- Moving half of a one-handed guitar capo: it presses the back of the neck, and the fingers pull it open.
- Datum: pivot centre; x toward the neck, y toward the strings.
- Frame: spine 7.5 mm thick, 7.8 at the pivot bosses. Its front face, at (3.2, 4), stops the shut jaw; a lug stops it after 26°.
- Pivot: 2.5 x 12 mm coiled pin, which the jaw must grip.
- Spring strut: pushes up with a V edge, R0.7 and 36°, at (13.1, -8.5). Shut, it leans 2° toward the neck; relative to the jaw it then turns 33° toward the spine. A 5 mm nub stands 5.8 mm above the edge's centre.
- Neck: 20 to 25 mm deep, below strings at y = 17; a 9 mm wide, 1.5 mm thick pad goes between.
- Loads: strut 185 N; neck 50 N; a 100 N squeeze at the finger end.
- Light; at most 15 mm thick; 150,000 a year, one cutting set-up.

Fingers, neck and strut all load one lever, so saddle and trigger are a single die casting in aluminium A380, 12 mm thick. The trigger's tip is 70 mm from the pivot, which keeps the effort low.

The root forks into two cheeks that straddle the spine. They are 1.9 mm thick at the pivot, where both are drilled in one pass to grip the pin. Further out they thicken inward to about 3.3 mm, to carry the V groove and to close round the nub. A slide forms the fork, so its walls have 1.8 degrees of draft.

The groove opens 76 degrees and is turned 15 degrees. The edge then swings from 17 degrees on one side to 16 on the other, within the 20 available.

A web joins the cheeks under the saddle and serves as both stops. It turns down about 0.6 mm in front of the nub, so a knock can't push the strut out. The saddle is an R25 arc with a flat beyond it that rises at 15 degrees.

CAD program (CadQuery, mm):

```python
"""Jaw."""

import cadquery as cq
from math import cos, radians, sin, sqrt, tan

CAST_DRAFT = 1.5
INSIDE_R = 0.5
PIN_D = 2.5
UPPER_V = (13.1, -8.5)
UPPER_GROOVE = (0.73, 76)
GROOVE_TURN = 15  # leans the jaw's groove toward the side that the strut rocks to
WAIST = -15  # where back and front of the spine stand upright
FRONT = (0.3, 64, 145)
JAW_T = 12
JAW_EDGE, ROOT_R, HORN_R, TRIGGER_R, THROAT_R = 0.7, 2, 0.9, 1.1, 5.3
ROOT = [(-1.5, -6), (-2.7, 0), (-0.2, 6.5)]
SADDLE, SADDLE_R, SADDLE_FROM, SADDLE_RISE, SADDLE_FLAT = cq.Vector(27.2, 24.7), 25, 45, 15, 17.1
HORN = (50.7, 2.9)
TRIGGER_FRONT = [(44.7, -8.5), (48.4, -20), (61, -35.1)]
TRIGGER_BACK = [(59.4, -37.1), (46.9, -24), (38.6, -3.1)]
BELLY = [(14, -9), (6, -7.9)]
FORK_W, FORK_DRAFT, FORK_END = 8.2, 1.8, (25.5, -6.5)  # gap between the cheeks at the pivot
NARROW_W, NARROW_FROM, NARROW_TO = 5.4, 9.5, 12  # the cheeks thicken inward to carry the V groove
WEB, WEB_UNDER, WEB_FLAT, WEB_SLOPE, WEB_END = 2, 4, 7, 3, 24  # joins the cheeks under the saddle
GUARD_Y = -6.3  # the web turns down in front of the nub, and keeps the V edge in its groove


def bow(side, y):
    """The point at height y on the FRONT of the spine."""
    x, r = side[0], side[1 if y > WAIST else 2]
    return cq.Vector(x + r - sqrt(r * r - (y - WAIST) ** 2), y)


def polar(length, angle):
    return cq.Vector(length * cos(radians(angle)), length * sin(radians(angle)))


def round_off(face, radius, *corners):
    vertices = face.Vertices()
    nearest = [min(vertices, key=lambda v: (v.Center() - cq.Vector(corner)).Length) for corner in corners]
    return face.fillet2D(radius, nearest)


def slab(outline, thickness, edge, taper=CAST_DRAFT):
    """A plate that is drafted both ways from its middle plane, with round edges."""
    return (
        cq.Workplane(obj=outline)
        .extrude(thickness / 2, taper=taper)
        .faces(">Z")
        .edges()
        .fillet(edge)
        .mirror("XY", union=True)
    )


def vee(radius, angle, depth):
    """A V that points up, rounded about the origin."""
    apex = radius / sin(radians(angle / 2))
    half = (apex + depth) * tan(radians(angle / 2))
    points = [(0, apex, 0), (-half, -depth, 0), (half, -depth, 0)]
    shape = cq.Face.makeFromWires(cq.Wire.makePolygon(points, close=True))
    return round_off(shape, radius, (0, apex))


def fork(reach=JAW_T):
    """The room between the cheeks. The end of the web meets the spine, and is the shut stop."""
    tip, top = bow(FRONT, WEB_UNDER), bow(FRONT, ROOT[2][1] + 1)
    bend, end = tip + polar(WEB_FLAT, -WEB_SLOPE), SADDLE + polar(SADDLE_R + WEB, 270 - WEB_END)
    guard, slope = (end.x, GUARD_Y), tan(radians(FORK_DRAFT))
    cheek = [(x, FORK_W / 2 - x * slope) for x in (-reach, NARROW_FROM)]
    cheek += [(x, NARROW_W / 2 - (x - NARROW_TO) * slope) for x in (NARROW_TO, FORK_END[0])]

    wire = (
        cq.Workplane()
        .moveTo(bend.x, bend.y)
        .radiusArc((end.x, end.y), -(SADDLE_R + WEB))
        .polyline(
            [
                guard,
                FORK_END,
                (FORK_END[0], -JAW_T),
                (-reach, -JAW_T),
                (-reach, top.y),
                (top.x, top.y),
                (tip.x, tip.y),
            ],
            includeCurrent=True,
        )
        .close()
        .val()
    )
    outline = round_off(cq.Face.makeFromWires(wire), ROOT_R, end, bend)
    outline = round_off(outline, INSIDE_R, tip, guard)

    points = [(x, y, 0) for x, y in [(-reach, 0), (FORK_END[0], 0), *cheek[::-1]]]
    plan = cq.Face.makeFromWires(cq.Wire.makePolygon(points, close=True))
    plan = round_off(plan, ROOT_R, *cheek[1:3])
    cheeks = cq.Workplane(obj=plan).extrude(reach, both=True).rotate((0, 0, 0), (1, 0, 0), 90)

    return (
        cq.Workplane(obj=outline)
        .extrude(JAW_T / 2)
        .intersect(cheeks)
        .faces()
        .filter(lambda face: abs(face.normalAt().z) < 0.01)
        .edges()
        .filter(lambda edge: edge.BoundingBox().zmin > INSIDE_R)
        .fillet(INSIDE_R)
        .mirror("XY", union=True)
    )


saddle = [SADDLE + polar(SADDLE_R, 270 + angle) for angle in (-SADDLE_FROM, 0, SADDLE_RISE)]
horn = saddle[2] + polar(SADDLE_FLAT, SADDLE_RISE)
wire = (
    cq.Workplane()
    .moveTo(*TRIGGER_FRONT[2])
    .threePointArc(TRIGGER_FRONT[1], TRIGGER_FRONT[0])
    .tangentArcPoint(HORN, relative=False)
    .lineTo(horn.x, horn.y)
    .lineTo(saddle[2].x, saddle[2].y)
    .threePointArc(saddle[1], saddle[0])
    .lineTo(*ROOT[2])
    .threePointArc(ROOT[1], ROOT[0])
    .threePointArc(BELLY[1], BELLY[0])
    .lineTo(*TRIGGER_BACK[2])
    .threePointArc(TRIGGER_BACK[1], TRIGGER_BACK[0])
    .close()
    .val()
)
outline = cq.Face.makeFromWires(wire)
outline = round_off(outline, ROOT_R, ROOT[0], ROOT[2], saddle[0], BELLY[0])
outline = round_off(outline, HORN_R, horn, HORN)
outline = round_off(outline, TRIGGER_R, TRIGGER_FRONT[2], TRIGGER_BACK[0])
outline = round_off(outline, THROAT_R, TRIGGER_BACK[2])

groove = (
    cq.Workplane(obj=vee(*UPPER_GROOVE, ROOT_R))
    .extrude(JAW_T, both=True)
    .rotate((0, 0, 0), (0, 0, 1), GROOVE_TURN)
    .translate((*UPPER_V, 0))
)
pin = cq.Workplane().circle(PIN_D / 2).extrude(JAW_T, both=True)
jaw = slab(outline, JAW_T, JAW_EDGE).cut(fork()).cut(groove).cut(pin)

result = jaw
```
